Each breaker rolls into its cell on four rollers, and each roller needs an axle. That makes 1,600 a year.

The datum is the outer face of the steel bar that carries it. The bar is 6 thick with a reamed hole of 10, and other plates lie close behind it, so nothing may stand out at the back and there is no access from there. The roller is 15 wide with a bore of 12. Its outer face has a counterbore 16 wide and 2 deep. It must spin freely with a little end play and never come off.

The worst load is 350 N across the axle, when the breaker rocks onto two rollers while it is levered in. The rail may bear as far as 12 from the bar. Indoors, greased once.

With no access behind the bar, a nut or clip there is out. The axle is one headed piece, pressed in from outside after the roller is threaded on.

The seat is 10.03 for the 10 hole and 6 long, flush with the back of the bar. The journal is 11.94 in the 12 bore. It is 13.6 long where the roller measures 13 under its counterbore, which leaves 0.6 of end play. The shoulder between seat and journal stops the press at the right depth. A 15 head sits in the counterbore and keeps the roller on.

At the seat, 350 N x 12 is 4.2 N m, about 43 MPa on a 10 diameter, which is easy for C45. Seat and journal are turned in one chucking so that they run true to each other, then zinc plated.

The model, in FreeCAD:

```python
"""Roller axle."""

import FreeCAD as App
import Part
from FreeCAD import Vector

PLAY = 0.06
TIGHT = 0.03
BAR_T = 6
ROLLER_W = 15
AXLE_D = 12
AXLE_SEAT_D = 10


def turned(*steps, edge=0):
    """Revolves steps (diameter, from, to), given in rising order; edge chamfers both ends."""
    rim = [p for d, a, b in steps for p in ((d / 2, a), (d / 2, b))]
    if edge:
        (r0, a), (r1, b) = rim[0], rim[-1]
        rim = [(r0 - edge, a), (r0, a + edge), *rim[1:-1], (r1, b - edge), (r1 - edge, b)]
    section = [(0, steps[0][1]), *rim, (0, steps[-1][2])]
    points = [Vector(r, 0, z) for r, z in section]
    face = Part.Face(Part.makePolygon(points + points[:1]))
    return face.revolve(Vector(0, 0, 0), Vector(0, 0, 1), 360)


result = turned(
    (AXLE_SEAT_D + TIGHT, -BAR_T, 0),
    (AXLE_D - PLAY, 0, ROLLER_W - 1.4),
    (15, ROLLER_W - 1.4, ROLLER_W + 1),
    edge=0.5,
)
Part.show(result)
```
